- Frame of an optical encoder on a motor's rear end. Datum: its front face, where a thin spring plate holds it, and the axis.
- Spring plate: two M3 screws at y = ±20.
- Two bearings 21 × 5 with a 0.6 spacer, glued in; the rear one ends at z = 11.2. Load about 7 N.
- A glass disc 36 across turns with its front at z = 14.5, on a 22 mm flange that starts at z = 13.
- A glass mask, 6 radially × 7 × 0.5, lies 0.3 ahead of the disc, centred 15.5 out at 225° and square to the disc's lines. A 3 mm LED shines through it from the front.
- Circuit board 48 across at z = 17; M2 screws 21.5 out at 30°, 150° and 270°.
- Room: a 61 mm bore. About 100 °C, dry; 20,000 a year.

Bearing bore and mask seat must agree to a few hundredths, the rest can be as cast: A380, die-cast, then faced and bored.

The body is a cup 48 mm across and 17 long. A 3 mm web joins its rim to a 26 mm bearing boss. The bore is 21.03 mm, with play for the glue, and a shoulder at 11.2 mm stops the bearings and leaves an 18.5 mm hole for the turning parts.

The rim is 4.5 mm thick, so the M2 threads go straight into it, and its 39 mm inside, narrowed by draft, clears the disc by 1.3 mm. The mask lies on a pad turned to 13.7 mm; with 0.5 mm of glass that leaves the 0.3 gap. The same cut leaves a ledge 18.9 mm from the axis. The mask's outer corners reach 18.8, so they rest against it and square the mask.

The LED's 3.8 mm rim has to lie flat. It reaches in to 13.6 mm from the axis, but the 0.8 mm radius at the boss's foot runs out to 14.1 mm, and on the bare web the LED would stand about 0.2 mm off. So its hole has a spot face 4 mm across at z = 9.25. That is 0.05 mm into the web, so that it cuts all round, and the cutter passes the boss's wall by 0.2 mm.

Two posts take the spring plate's screws. Ribs tie them to the boss and stop 1.2 mm short of the front face, clear of the moving spring.

The part in CadQuery (millimetres):

```python
"""Encoder body."""

import math
import cadquery as cq

STOCK = 0.5  # left on cast faces that are machined
CORE_DRAFT = 2  # degrees of draft on most cast walls
BOND = 0.025  # play in a seat that retaining compound fills
PITCH = {2: 0.4, 3: 0.5, 4: 0.7, 5: 0.8, 6: 1}  # ISO metric coarse
PAD_D = 6.6
ENCODER_D, ENCODER_ROOM_D, ENCODER_L, ENCODER_BOSS_D = 48, 39, 17, 26
ENCODER_BEARING = (12, 21, 5, 14.9, 15.4)  # 6801
ENCODER_SEAT_END, ENCODER_HOLE_D = 11.2, 18.5
ENCODER_WEB = (9.2, 12.2)
POST_AT, POST_RIB_AT, TETHER_THREAD = 20, 1.2, 6.5
TRACK_R = 15.5
TRACK_ANGLE = 225
LAMP_HOLE_D = 3.1
LAMP_SEAT_D, LAMP_SEAT_SINK = 4, 0.05  # a spot face for the LED's rim, which would ride on the radius at the boss's foot
MASK, MASK_AT, MASK_LEDGE_R = (6, 7, 0.5), 13.7, 18.9  # the mask's outer corners lie against a turned ledge, which squares it to the lines
QUILL_FLANGE_D = 22
BOARD_SCREW_R = 21.5
BOARD_SCREW_ANGLE = 30
BOARD_THREAD = 5


def polar(r, degrees):
    return r * math.cos(math.radians(degrees)), r * math.sin(math.radians(degrees))


def lean(height, degrees=CORE_DRAFT):
    """How far a drafted wall moves over its height."""
    return height * math.tan(math.radians(degrees))


def section(*corners):
    """Half a section through the axis, in (radius, z), to be revolved."""
    return cq.Workplane("XZ").polyline(corners).close()


def facing_front(z):
    return cq.Workplane(cq.Plane(origin=(0, 0, z), xDir=(1, 0, 0), normal=(0, 0, -1)))


def drill_depth(d, thread):
    return round(thread + 2 * PITCH[d], 1)


def tapped(d, thread):
    """A blind tapped hole from z = 0 down, with the tap drill's run-out and point."""
    core, deep = (d - PITCH[d]) / 2, drill_depth(d, thread)
    return section((0, 0), (d / 2, 0), (d / 2, -thread), (core, -thread), (core, -deep), (0, -deep - lean(core, 20))).revolve(360, (0, 0, 0), (0, 1, 0))


BOARD_SCREWS = [polar(BOARD_SCREW_R, BOARD_SCREW_ANGLE + 120 * k) for k in range(3)]
POSTS = [(0, POST_AT), (0, -POST_AT)]
ENCODER_SEAT_R = (ENCODER_BEARING[1] + BOND) / 2
ENCODER_SEAT = [(ENCODER_SEAT_R + 0.3, 0), (ENCODER_SEAT_R, 0.3), (ENCODER_SEAT_R, ENCODER_SEAT_END), (ENCODER_HOLE_D / 2, ENCODER_SEAT_END), (ENCODER_HOLE_D / 2, ENCODER_WEB[1])]
MASK_SEAT = [(MASK_LEDGE_R, MASK_AT + 2 * STOCK), (MASK_LEDGE_R, MASK_AT), (QUILL_FLANGE_D / 2, MASK_AT)]
LAMP = polar(TRACK_R, TRACK_ANGLE)


def encoder_body_casting():
    front, back = ENCODER_WEB
    bore_r, end = ENCODER_BEARING[1] / 2 - STOCK, ENCODER_L + STOCK
    casting = (
        section((bore_r + 0.2, -STOCK), (ENCODER_BOSS_D / 2, -STOCK), (ENCODER_BOSS_D / 2 + lean(front), front), (ENCODER_D / 2 - lean(end - front), front), (ENCODER_D / 2, end),
                (ENCODER_ROOM_D / 2, end), (ENCODER_ROOM_D / 2 - lean(end - back, 4), back), (ENCODER_HOLE_D / 2 - STOCK, back), (ENCODER_HOLE_D / 2 - STOCK + 0.1, ENCODER_SEAT_END - STOCK),
                (bore_r - 0.3, ENCODER_SEAT_END - STOCK))
        .revolve(360, (0, 0, 0), (0, 1, 0))
        # the web's corners with the boss and with the room's wall
        .edges("%CIRCLE")
        .filter(lambda e: ENCODER_BOSS_D / 2 + 0.1 < e.radius() < ENCODER_ROOM_D / 2 - 0.1)
        .fillet(0.8)
    )
    # posts for the tether
    posts = facing_front(front + 1).pushPoints(POSTS).circle(PAD_D / 2 + 0.3).extrude(front + 1 + STOCK, taper=CORE_DRAFT)
    # ribs tie them to the bearing boss, clear of the tether
    ribs = (
        facing_front(front + 1)
        .rarray(1, POST_AT + ENCODER_BOSS_D / 2 - 1, 1, 2)
        .rect(3, POST_AT - ENCODER_BOSS_D / 2 + 1)
        .extrude(front + 1 - POST_RIB_AT, taper=CORE_DRAFT)
    )
    # pad for the mask
    pad = (
        cq.Workplane("XY", origin=(0, 0, back - 0.5))
        .polarArray(TRACK_R + 1, TRACK_ANGLE, 360, 1)
        .rect(MASK[0] + 3, MASK[1] + 2)
        .extrude(MASK_AT + STOCK - back + 0.5, taper=5)
    )
    return casting.union(posts).union(ribs).union(pad)


body = (
    encoder_body_casting()
    .intersect(cq.Workplane("XY").box(ENCODER_D + 2, ENCODER_D + 2, ENCODER_L, centered=(True, True, False)))
    .cut(section((0, 0), *ENCODER_SEAT, (0, ENCODER_WEB[1])).revolve(360, (0, 0, 0), (0, 1, 0)))
    .cut(section(*MASK_SEAT, (MASK_SEAT[-1][0], MASK_SEAT[0][1])).revolve(360, (0, 0, 0), (0, 1, 0)))
    .cut(cq.Workplane("XY").center(*LAMP).circle(LAMP_HOLE_D / 2).extrude(ENCODER_L))
    .cut(cq.Workplane("XY").center(*LAMP).circle(LAMP_SEAT_D / 2).extrude(ENCODER_WEB[0] + LAMP_SEAT_SINK))
)
for x, y in POSTS:
    body = body.cut(tapped(3, TETHER_THREAD).rotate((0, 0, 0), (1, 0, 0), 180).translate((x, y, 0)))
for x, y in BOARD_SCREWS:
    body = body.cut(tapped(2, BOARD_THREAD).translate((x, y, ENCODER_L)))

result = body
```
